Job: hold up the exhaust end of a generator's housing, its lid hinge and front wall, around a set that is already in place.

Datum: x rearward from the centre plane, z from the ground, y toward the exhaust end from the frame's mounting face. Tapping screws are 6.3 mm.

- Sill, on y = 0: screws at (x, z) = (-283, 80) and (-283, 167).
- Rear wall, inner face x = 319: screws at (y, z) = (15, 672), (15, 634), (100, 622).
- Hinge bracket, on y = 0: screws at (118, 681) and (239, 681); up to 500 N down, from a link at y = -45.
- Heat shield: screws at (-128, 655) and (116, 655), and one entering from the front at y = 66, z = 484.
- Front wall: hangs on an M8 pin at (-282, 650), and hooks into a slot at y = 25, z = 91 to 143, in a 2 mm sheet with its front face at x = -295. The shield's side screw passes the same sheet.
- Keep clear: a 40 mm tail pipe along y at (180, 500), and a duct from x = -222 rearward, up to z = 436.
- The deck is at z = 65, and the lid's rib is at z = 728.
- Warm, damp air; 20,000 a year.

The tail pipe and duct cross the frame's plane, so a closed ring couldn't be fitted over them. I use one post at the front and one beam across the top, open below, so the frame lowers over the set from above.

Both are channels folded from a single 2 mm galvanised blank. The beam is 73 mm high, with flanges of 28 and 22 mm. With 500 N near the hinge screws its moment is about 54 N m, which on roughly 5,000 mm³ is 11 MPa. That is bending alone. The load stands 45 mm off the mounting face, so it also twists the beam with 22 N m, of which the rear end takes about 17. There the flanges stop at x = 290, and the bare strip between them and the ear, 65 mm high, would by itself see about 200 MPa in shear, where mild steel yields near 145. So a 3 mm galvanised steel angle stiffens the corner of beam and ear. It's a piece of its own, and the model below has only the frame's holes for it. One leg reaches 50 mm along the beam, 60 mm high between the flanges, and takes two M6 bolts with locking nuts at x = 281. The other, 26 mm wide, lies on the ear and reaches down to z = 622, so that the lower wall screw isn't at its edge. The two wall screws at y = 15 pass the ear in 7 mm holes, and cut their thread in 5.5 mm holes in this leg. That brings the shear in the corner down to about 70 MPa. The beam's channel, 119 mm of sheet around its section, then sees the most, about 110 MPa or three quarters of yield, so the frame carries the 500 N. The post turns 116 mm deep along the front, where the front wall hooks in, and ends in a 22 mm lip.

At the rear the beam folds into an ear against the wall. Its three screws, spread 85 mm along the wall, hold ear and angle against the beam's twist. The frame's holes are 5 mm where screws cut their thread, 6.6 mm for the angle's bolts, 8.4 mm for the pin, and 7 mm where the shield's side screw and the two wall screws at y = 15 only pass through. Piercing, blanking and folding make it in one piece with no welds, and the angle is bolted in before the frame is lowered over the set.

The model, in build123d:

```python
"""Exhaust frame. The front post and the beam, both channels; the beam ends in an ear on the rear wall.
A steel angle, a piece of its own, is bolted into the corner of beam and ear; only the holes for it are here.
The mounting face, the brief's y = 0, is at y = 390 here."""

import math
from build123d import *

REAR_X = 321
WALL_T = 2
DECK_Z = 65
BASIN_Z = 48
MOUNT_X = 205
MOUNT_Y = (-197, 215)
MOUNT_Z = BASIN_Z
MOUNT_SCREW_PITCH = 88
MOUNTS = [(x, y) for y in MOUNT_Y for x in (-MOUNT_X, MOUNT_X)]
RIM_Z = 726
LID_REAR_X = 317
RIB_Y = (-356, 392)
RIB_W = 30
RIB_Z = RIM_Z + WALL_T
RIB_SCREW_Z = RIB_Z + 19
RAIL_W = 26
RAIL_T = 2
HINGE_T = 3
RAIL_SCREWS = ([(0, 754), (150, 754)], [(26, 754), (176, 754)])  # of the rail at the intake end, and of the other
HINGE_SCREW_X, HINGE_STEP_Z = (118, 239), (693, 696)
SHEET_T, FRAME_T, FRAME_X, FRAME_TOP = 1.5, 2, -295, 699
FRAME_REAR_X = REAR_X - WALL_T
PARTITION_Y, EXHAUST_Y = -372, 390  # their faces toward the intake end
ENGINE_SIDE = PARTITION_Y + FRAME_T
PILOT = 5
CLEAR = 7
HANGER_PIN = (-282, 650)
POST_SLOT_Y = 415
POST_SLOT_Z = 91
EARTH_LUG = (151, 650)
DECK_SCREW_X, FLANGE_SCREW = (-235, -160, 160, 235), 15  # from a sheet's face to the screws in its flange
STAY_T, STAY_SCREW_Y, STAY_SCREW_X, STAY_SCREW_Z = 2, (5, 85), 245, 85
SILL_SCREWS = [(-283, 80), (-283, 167)]
POST_W, POST_EDGE_X, POST_SHOULDER_Z, BEAM_Z, BEAM_EAR_Z = 116, -272, 594, 626, (618, 602)
FLANGE_END_X, FRAME_LIP = 290, 22
ANGLE_BOLTS, ANGLE_BOLT_HOLE = [(281, 643), (281, 679)], 6.6  # x, z through the beam, for the angle in its corner
SHIELD_SCREWS, POST_SCREW = [(-128, 655), (116, 655)], (456, 484)
WALL_SCREWS = {  # y, z through the rear wall
    "partition": [(PARTITION_Y + FLANGE_SCREW, z) for z in (130, 390, 650)], "sill": [(EXHAUST_Y + FLANGE_SCREW, z) for z in (85, 163)],
    "beam": [(EXHAUST_Y + FLANGE_SCREW, 672), (EXHAUST_Y + FLANGE_SCREW, 634), (EXHAUST_Y + 100, 622)], "stay": [(y, STAY_SCREW_Z) for y in STAY_SCREW_Y],
}
BULK_T = 3
BULK_DRAFT = 1
CHANNEL_Y = -552
PLENUM_Y = -530
PLENUM_X, PLENUM_Z = (-298, 285), (68.5, 313.5)
BOX_FRONT_X = -260
BOX_REAR_X = 268
BOX_FLOOR_Z = 696
BARRIER_SCREWS = [(-80, 498), (38, 498)]
CHANNEL = [(BOX_FRONT_X, 574, 8), (-44, 574, 60), (-44, 87, 12), (150, 87, 12), (150, 314, 20), (51, 541, 20), (51, BOX_FLOOR_Z, 20),
           (220, BOX_FLOOR_Z, 20), (220, 520, 20), (BOX_REAR_X, 520, 12), (BOX_REAR_X, 800, 8), (BOX_FRONT_X, 800, 8)]
BULK_TABS = [(-228, 558, (-244, -213, 547, 577)), (-183, 558, (-198, -168, 547, 577)), (-154, 446, (-163, -136, 431, 461)), (-236, 328, (-250, -220, 310, 338)),
             (66, 627, (48, 76, 612, 642)), (205, 603, (196, 223, 589, 617)), (115, 431, (90, 126, 417, 446)),
             (97, 676, (82, 112, 666, 699)), (139, 676, (124, 154, 666, 699)), (176, 676, (161, 191, 666, 699))]
SIDE_SCREW_IN, SIDE_SCREW_PITCH = 17, 146
PLENUM_MID_Z = sum(PLENUM_Z) / 2
BOND_SCREW = (137, 712)
BOX_LOW_FLOOR, BOX_FLOOR = (Pos(0, CHANNEL_Y, z + BULK_T) * Rot(-BULK_DRAFT, 0, 0) for z in (CHANNEL[0][1], BOX_FLOOR_Z))  # the wiring box's drafted floors
LOAD_BLOCK = BOX_FLOOR * Pos(143, 126)
BREAKER_Y = -18
LOAD_SCREWS = [(-52, BREAKER_Y), (52, BREAKER_Y)]
GAS_T = 2.5
GAS_STAY_SCREWS = [(157, 528), (157, 455)]
WAYS = {"x": Vector(1, 0, 0), "y": Vector(0, 1, 0), "z": Vector(0, 0, 1)}


def across(axis, at):
    """The sketch plane square to an axis. Its (u, v) are (y, z) across x, (x, z) across y and (x, y) across z."""
    return {"x": Plane.YZ.offset(at), "y": Plane.XZ.offset(-at), "z": Plane.XY.offset(at)}[axis]


def rounded_path(points, radii, closed):
    """Lines through the points, with an arc of each radius in its corner."""
    edges, stops = [], []
    for k, (here, radius) in enumerate(zip(points, radii)):
        if not radius:
            stops.append((here, here))
            continue
        back, on = (points[k - 1] - here).normalized(), (points[(k + 1) % len(points)] - here).normalized()
        half = math.radians(back.get_angle(on)) / 2
        reach = radius / math.tan(half)
        stops.append((here + back * reach, here + (back + on).normalized() * (radius / math.sin(half) - radius), here + on * reach))
    for k, stop in enumerate(stops):
        if len(stop) == 3:
            edges.append(Edge.make_three_point_arc(*stop))
        following = stops[(k + 1) % len(stops)][0]
        if (closed or k + 1 < len(stops)) and (following - stop[-1]).length > 1e-6:
            edges.append(Edge.make_line(stop[-1], following))
    return Wire(edges)


def area_of(corners):
    return sum(a[0] * b[1] - b[0] * a[1] for a, b in zip(corners, [*corners[1:], corners[0]])) / 2


def outline(corners):
    corners = corners if area_of(corners) > 0 else corners[::-1]
    return Face(rounded_path([Vector(c[0], c[1]) for c in corners], [c[2] if len(c) > 2 else 0 for c in corners], True))


def box(u0, u1, v0, v1, radius=0):
    (u0, u1), (v0, v1) = sorted((u0, u1)), sorted((v0, v1))
    return [(u0, v0, radius), (u1, v0, radius), (u1, v1, radius), (u0, v1, radius)]


def rect(*sizes):
    return outline(box(*sizes))


def discs(diameter, places=((0, 0),)):
    return [Pos(u, v) * Face(Wire.make_circle(diameter / 2)) for u, v in places]


def mitre(before, here, after, distance):
    """A corner moved to the left of its path, and whether the path turns left there."""
    a, b = (Vector(q[0] - p[0], q[1] - p[1]).normalized() for p, q in ((before or here, here if before else after), (here if after else before, after or here)))
    shift = Vector(-a.Y - b.Y, a.X + b.X) * (distance / (1 + a.dot(b)))
    return here[0] + shift.X, here[1] + shift.Y, a.cross(b).Z > 0


def folded(thickness, path):
    """The section of bent sheet that lies to the left of a path. The inside radius is one thickness unless a corner gives its own."""
    near, far = [], []
    for k, corner in enumerate(path):
        bend = 0 < k < len(path) - 1
        u, v, left = mitre(path[k - 1] if k else None, corner, path[k + 1] if k + 1 < len(path) else None, thickness)
        inside = corner[2] if len(corner) > 2 else thickness
        near.append((corner[0], corner[1], bend and inside + thickness * left))
        far.append((u, v, bend and inside + thickness * (not left)))
    return outline(near + far[::-1])


def pad(axis, start, end, sketch, mode=Mode.ADD, at=Location()):
    """Extrudes one face or several from start to end along an axis, in the frame at."""
    faces = [at * across(axis, start).location * face for face in (sketch if isinstance(sketch, list) else [sketch])]
    way = (at * Pos(WAYS[axis] * (end - start))).position - at.position
    extrude(faces, way.length, dir=way.normalized(), mode=mode)


def cut(axis, start, end, sketch, at=Location()):
    pad(axis, start, end, sketch, Mode.SUBTRACT, at)


def round_corners(builder, thickness, radius):
    """Rounds the corners of a sheet piece's outline, but for those that a bend runs into."""
    on_curves = {corner for face in builder.faces() if face.geom_type != GeomType.PLANE for corner in face.vertices()}
    fillet([edge for edge in builder.edges() if abs(edge.length - thickness) < 1e-4 and not on_curves & set(edge.vertices())], radius)


def facing(point, way):
    """The place of a screw, nut or grommet whose z points along way."""
    return Plane(point, z_dir=way).location


def hinge_y(side, inboard):
    """The y that lies so far inboard of a hinge rail; side 0 is at the intake end."""
    return RIB_Y[side] + (1 - 2 * side) * (RIB_W / 2 + RAIL_W + inboard)


def top_flange(y):
    """Of a cross frame, folded toward the exhaust end."""
    pad("x", FRAME_X + 8, FLANGE_END_X, folded(FRAME_T, [(y + 28, FRAME_TOP), (y, FRAME_TOP), (y, FRAME_TOP - 10)]))


def pilots(*groups):
    """Pilot holes (x, z) for those groups of sheet screws."""
    return discs(PILOT, [(at.position.X, at.position.Z) for group in groups for at in SHEET_SCREWS[group]])


FRONT = (-1, 0, 0)
REAR = (1, 0, 0)
INTAKE = (0, -1, 0)
EXHAUST = (0, 1, 0)
INBOARD = (EXHAUST, INTAKE)  # from each hinge


def on_y(y, places, way=INTAKE, lift=0):
    return [facing((x, y, z + lift), way) for x, z in places]


SIDE_SCREWS = [(x, PLENUM_MID_Z + s * SIDE_SCREW_PITCH / 2) for x in (PLENUM_X[0] + SIDE_SCREW_IN, PLENUM_X[1] - SIDE_SCREW_IN) for s in (-1, 1)]
SHEET_SCREWS = {
    "mounts": [Pos(x, y + s * MOUNT_SCREW_PITCH / 2, MOUNT_Z + 2) for x, y in MOUNTS for s in (-1, 1)],
    "partition": [Pos(x, PARTITION_Y + FLANGE_SCREW, DECK_Z + FRAME_T) for x in DECK_SCREW_X],
    "sill": [Pos(x, EXHAUST_Y + FLANGE_SCREW, DECK_Z + SHEET_T) for x in DECK_SCREW_X],
    "exhaust frame": on_y(EXHAUST_Y - SHEET_T, SILL_SCREWS),
    "heat shield": on_y(EXHAUST_Y - SHEET_T, SHIELD_SCREWS),
    "post": [facing((FRAME_X, *POST_SCREW), FRONT)],
    "rear wall": [facing((REAR_X, y, z), REAR) for screws in WALL_SCREWS.values() for y, z in screws],
    "wall stay": [Pos(STAY_SCREW_X, y, DECK_Z + STAY_T) for y in STAY_SCREW_Y],
    "barrier": on_y(PARTITION_Y - SHEET_T, BARRIER_SCREWS),
    "bulkhead": on_y(PARTITION_Y - BULK_T, [tab[:2] for tab in BULK_TABS]),
    "side plates": on_y(PLENUM_Y, SIDE_SCREWS),
    "gas stay": on_y(PARTITION_Y - GAS_T, GAS_STAY_SCREWS),
    "earth lug": on_y(PARTITION_Y - 3, [EARTH_LUG]),
    "bond": on_y(CHANNEL_Y, [BOND_SCREW]),
    "load block": [LOAD_BLOCK * Pos(x, y, 3) for x, y in LOAD_SCREWS],
    "intake hinge": on_y(ENGINE_SIDE + HINGE_T, [(x, HINGE_STEP_Z[0] - FLANGE_SCREW) for x in HINGE_SCREW_X], EXHAUST),
    "exhaust hinge": on_y(EXHAUST_Y - HINGE_T, [(x, HINGE_STEP_Z[1] - FLANGE_SCREW) for x in HINGE_SCREW_X]),
    "rails": [at for side in (0, 1) for at in on_y(hinge_y(side, RAIL_T - RAIL_W), RAIL_SCREWS[side], INBOARD[side])],
    "ribs": [facing((LID_REAR_X, y, RIB_SCREW_Z), REAR) for y in RIB_Y],
}

y, far, bend, top, (root, tip) = EXHAUST_Y, EXHAUST_Y + POST_W, 2 * FRAME_T, FRAME_TOP - 8, BEAM_EAR_Z
corner_screws = WALL_SCREWS["beam"][:2]  # they pass the ear, and grip in the angle
plate = [(FRAME_X + bend, DECK_Z + 1), (POST_EDGE_X, DECK_Z + 1), (POST_EDGE_X, POST_SHOULDER_Z, 4), (-246, POST_SHOULDER_Z, 3), (-246, BEAM_Z + bend, 4),
         (FLANGE_END_X + 8, BEAM_Z + bend, 4), (FLANGE_END_X + 8, root, 3), (FRAME_REAR_X - bend, root), (FRAME_REAR_X - bend, FRAME_TOP - bend),
         (FRAME_X + bend, FRAME_TOP - bend)]
mitred = [(y + 32, top - 2), (far - 2 * bend, POST_SHOULDER_Z), (far, POST_SHOULDER_Z), (far, top - 2)]
with BuildPart() as part:
    pad("y", y, y + FRAME_T, outline(plate))
    pad("z", DECK_Z + 1, top - 3, folded(FRAME_T, [(FRAME_X + FRAME_LIP, far), (FRAME_X, far), (FRAME_X, y), (FRAME_X + 10, y)]))
    cut("x", FRAME_X, FRAME_X + FRAME_LIP, [outline(mitred), *discs(CLEAR, [POST_SCREW]), rect(POST_SLOT_Y - 5, POST_SLOT_Y + 5, POST_SLOT_Z, POST_SLOT_Z + 52, 1)])
    top_flange(y)
    pad("x", -238, FLANGE_END_X, folded(FRAME_T, [(y, BEAM_Z + 10), (y, BEAM_Z), (y + FRAME_LIP, BEAM_Z)]))
    pad("z", root, top, folded(FRAME_T, [(FRAME_REAR_X - 10, y), (FRAME_REAR_X, y), (FRAME_REAR_X, y + 10)]))
    pad("x", FRAME_REAR_X - FRAME_T, FRAME_REAR_X, outline([(y + 10, root), (far, tip, 6), (far, tip + 38, 6), (y + 32, top, 6), (y + 10, top)]))
    cut("x", FRAME_REAR_X - FRAME_T, FRAME_REAR_X, discs(CLEAR, corner_screws) + discs(PILOT, WALL_SCREWS["beam"][2:]))
    cut("y", y - 1, y + 2, discs(8.4, [HANGER_PIN]) + discs(ANGLE_BOLT_HOLE, ANGLE_BOLTS) + pilots("exhaust frame", "heat shield", "exhaust hinge"))
    round_corners(part, FRAME_T, 2)

result = part.part
```
